- Hollow shaft of a powered water swivel. Datum: the swivel's mounting face, z along the axis.
- 50 mm water passage, 12 bar. Seal bores of 60.4 mm at z −8 and z 50.
- Bearings 60 × 78 × 10 from z 3 and z 36. Chamber between: 90 mm bore.
- Single-start worm, module 1.5, pitch diameter 20, axis 52.2 off at z 21. Peak torque 64 N m.
- Elbow on top: socket from z 69, 26 deep, 60 mm narrowing to 58. A loose 12 mm ring from z 54 draws it down. A 5.5 mm screw tip at z 76.5 sets its angle.
- End-stop pins, 5 mm, radius 36: at 32.1°, or at −16° and 64°, from the side opposite that screw.
- Some carry an insert in the lower end, set by a 3 mm pin at −10°.
- Jet: 1,200 N crosswise at z 154.
- 80 a year.

Shaft, pipe and worm wheel are one piece, which saves a joint under water. Phosphor bronze runs well against a steel worm and does not rust. It is turned from cast tube, and the 56 teeth are then hobbed. Their tips are 87.2 mm across, inside the 90 mm chamber.

The outside is 59.94 mm with seats of 60.01, so each bearing slides on from its own end and grips only at its place. The running O-ring grooves leave a 3.5 mm wall, but only 1.9 mm where the seat for the insert's pin passes inside the lower one. At the upper one the jet bends the tube with 1,200 N × 104 mm, or 17 MPa.

A circlip groove above the loose ring gives it something to pull on, and a short slot takes the screw tip and the torque. The top steps down to 57.94 mm for the elbow's O-ring. One spindle has all three stop-pin holes and the half-round seat for the insert's pin, so one part serves every swivel.

The model, in CadQuery:

```python
"""Spindle. Carries the water through a swivel; the worm wheel is cut on it."""

import math
import cadquery as cq

SIDES = (-1, 1)  # left, right
SEAT_K5 = 0.01  # a bearing seat is this much over its bore
PIN_PRESS = 0.03  # the hole of a pressed pin is reamed this much under
SWIVEL_BEARING = (60, 78, 10)  # 61812
SWIVEL_BEARINGS_AT = (3, 36)
CAP_TOP = 53
SPIGOT_D, WATER_D, SPIGOT_PLAY, SOCKET_LENGTH, NOSE_LENGTH = 60, 50, 0.06, 26, 12
SOCKET_STEP_AT, SPIGOT_SEAL_AT = 15, 21  # the waterway's joints are pushed straight together, each over a spigot with an O-ring, and bolted
DRAW_RING_AT, DRAW_RING_T, SPINDLE_CLIP = CAP_TOP + 1, 12, (57, 2, 5.8)  # a loose flange behind a DIN 471 circlip draws a spindle onto the floor of its socket
CLIP_AT = DRAW_RING_AT + DRAW_RING_T
ELBOW_AT = CLIP_AT + SPINDLE_CLIP[1] + 1
DOG, DOG_AT, DOG_SLOT, DOG_FLOOR = (5.5, 4), 7.5, (9, 5.6), 27.3  # an ISO 4028 screw in a slot of the spindle sets the elbow's angle, and takes the drive's torque
SEAL_DROP = 2
RING_DEPTH = 1.55
RING_WIDTH = 2.8
RUNNING_GAP, RUNNING_GLAND = 0.4, 1.7  # where a seal moves, its bore is this much wider, and the ring is squeezed 15%
RUNNING_DEPTH = RUNNING_GLAND - (RUNNING_GAP + SPIGOT_PLAY) / 2
MODULE, WHEEL_TEETH, WHEEL_FACE, BACKLASH = 1.5, 56, 13, 0.12
WORM_D = 20
WORM_Z = 21
LEAD_ANGLE = math.asin(MODULE / WORM_D)
WHEEL_D = MODULE * WHEEL_TEETH / math.cos(LEAD_ANGLE)
TOOTH = 360 / WHEEL_TEETH
WHEEL_PIN = (5, 20)
WHEEL_PIN_R = 36
PAN_GEAR_TURN = 5 * TOOTH
PAN_RANGE, TILT_RANGE = 90, (-10, 90)  # tilt counts from the level
RETURN_DROP = 35
ELEVATION, TILT_GEAR_TURN = 3 * TOOTH, -18 * TOOTH
TILT_TRAVEL = [round(a - ELEVATION) for a in TILT_RANGE]
LIMITER_OPEN_AT = 65
LINER_FLANGE = (57, 4)
LINER_PIN, LINER_PIN_SEAT = (3, 8), 3.2  # it lies half in the liner, which is the insert in the lower end, and half in the spindle, and sets the liner's angle


def turned(points):
    """Half section of a round piece from (diameter, z); a third number chamfers that corner."""
    corners = [cq.Vector(p[0] / 2, p[1]) for p in points]
    out = []
    for k, (corner, point) in enumerate(zip(corners, points)):
        neighbours = (corners[k - 1], corners[(k + 1) % len(corners)])
        out += [corner + (other - corner).normalized() * point[2] for other in neighbours] if len(point) > 2 else [corner]
    return cq.Workplane("XZ").polyline([(p.x, p.y) for p in out]).close()


def groove(d, z, depth=RING_DEPTH, width=RING_WIDTH):
    """Corners of a groove centred at z, for a profile that runs upward."""
    return [(d, z - width / 2), (d - 2 * depth, z - width / 2), (d - 2 * depth, z + width / 2), (d, z + width / 2)]


def polar(radius, degrees):
    return radius * math.cos(math.radians(degrees)), radius * math.sin(math.radians(degrees))


def spigot(d, root, length):
    """Corners of a stepped spigot with its O-ring groove, for a profile that runs upward; it points up from z = root."""
    nose, step = d - SEAL_DROP, root + SOCKET_STEP_AT - 0.5
    return [(d, step, 0.5), (nose, step), *groove(nose, root + SPIGOT_SEAL_AT), (nose, root + length, 1)]


SPINDLE_TOP = ELBOW_AT + SOCKET_LENGTH
SPINDLE_SEALS = (-8, CAP_TOP - 3)
WHEEL_FROM = WORM_Z - WHEEL_FACE / 2
WHEEL_PINS = [polar(WHEEL_PIN_R, a) for a in (  # the first is fitted for pan, the others for tilt
    PAN_GEAR_TURN, *(180 + s * PAN_RANGE - end + TILT_GEAR_TURN - ELEVATION for s, end in zip(SIDES, TILT_TRAVEL)))]
LINER_PIN_AT = polar(WATER_D / 2, 90 - RETURN_DROP - LIMITER_OPEN_AT)  # only the tilt spindle has a liner
LINER_PIN_DEPTH = LINER_PIN[1] - LINER_FLANGE[1] + 1


def spindle_blank():
    d, seat, tip = SPIGOT_D - SPIGOT_PLAY, SWIVEL_BEARING[0] + SEAT_K5, WHEEL_D + 2 * MODULE
    (lower, upper), (clip_d, clip_t, _) = SWIVEL_BEARINGS_AT, SPINDLE_CLIP
    slit = clip_t + 0.15
    profile = turned([
        (WATER_D, -NOSE_LENGTH, 0.5), (d, -NOSE_LENGTH, 1), *groove(d, SPINDLE_SEALS[0], RUNNING_DEPTH),
        (d, lower), (seat, lower), (seat, lower + SWIVEL_BEARING[2]), (65, lower + SWIVEL_BEARING[2]),
        (65, WHEEL_FROM), (tip, WHEEL_FROM), (tip, WHEEL_FROM + WHEEL_FACE), (65, WHEEL_FROM + WHEEL_FACE),
        (65, upper), (seat, upper), (seat, upper + SWIVEL_BEARING[2]), (d, upper + SWIVEL_BEARING[2]),
        *groove(d, SPINDLE_SEALS[1], RUNNING_DEPTH),
        *groove(d, CLIP_AT + clip_t - slit / 2, (d - clip_d) / 2, slit),
        *spigot(d, ELBOW_AT, SOCKET_LENGTH), (WATER_D, SPINDLE_TOP, 0.5),
    ])
    return profile.revolve(360, (0, 0), (0, 1))


def wheel_gap():
    """One of the spaces between the worm wheel's involute teeth, on +x at mid face."""
    pressure = math.atan(math.tan(math.radians(20)) / math.cos(LEAD_ANGLE))
    pitch, involute = WHEEL_D / 2, lambda a: math.tan(a) - a
    half = lambda r: math.degrees(math.pi / 2 / WHEEL_TEETH + BACKLASH / WHEEL_D - involute(pressure) + involute(math.acos(pitch * math.cos(pressure) / r)))
    radii = (pitch - 1.25 * MODULE, pitch, pitch + MODULE + 0.2)
    twist = math.degrees((WHEEL_FACE + 1) / 2 * math.tan(LEAD_ANGLE) / pitch)
    sections = []
    for s in SIDES:
        right, left = [[polar(r, s * twist + k * half(r)) for r in radii] for k in SIDES]
        sections.append(
            cq.Workplane("XY", origin=(0, 0, WORM_Z + s * (WHEEL_FACE + 1) / 2))
            .moveTo(*right[0])
            .threePointArc(right[1], right[2])
            .lineTo(*left[2])
            .threePointArc(left[1], left[0])
            .close()
            .val()
        )
    return cq.Solid.makeLoft(sections, True)


gap = wheel_gap()
wheel_gaps = cq.Workplane("XY").polarArray(0, 0, 360, WHEEL_TEETH).eachpoint(lambda loc: gap.moved(loc))

dog_slot = (
    cq.Workplane(cq.Plane(origin=(-DOG_FLOOR, 0, ELBOW_AT + DOG_AT), xDir=(0, 0, 1), normal=(-1, 0, 0)))
    .slot2D(*DOG_SLOT)
    .extrude(DOG[1])
)

wheel_pin_holes = (
    cq.Workplane("XY", origin=(0, 0, WHEEL_FROM))
    .pushPoints(WHEEL_PINS)
    .circle((WHEEL_PIN[0] - PIN_PRESS) / 2)
    .extrude(WHEEL_FACE)
)

liner_pin_hole = (
    cq.Workplane("XY", origin=(0, 0, -NOSE_LENGTH))
    .pushPoints([LINER_PIN_AT])
    .circle(LINER_PIN_SEAT / 2)
    .extrude(LINER_PIN_DEPTH)
)

result = spindle_blank().cut(wheel_gaps).cut(dog_slot).cut(wheel_pin_holes).cut(liner_pin_hole)
```
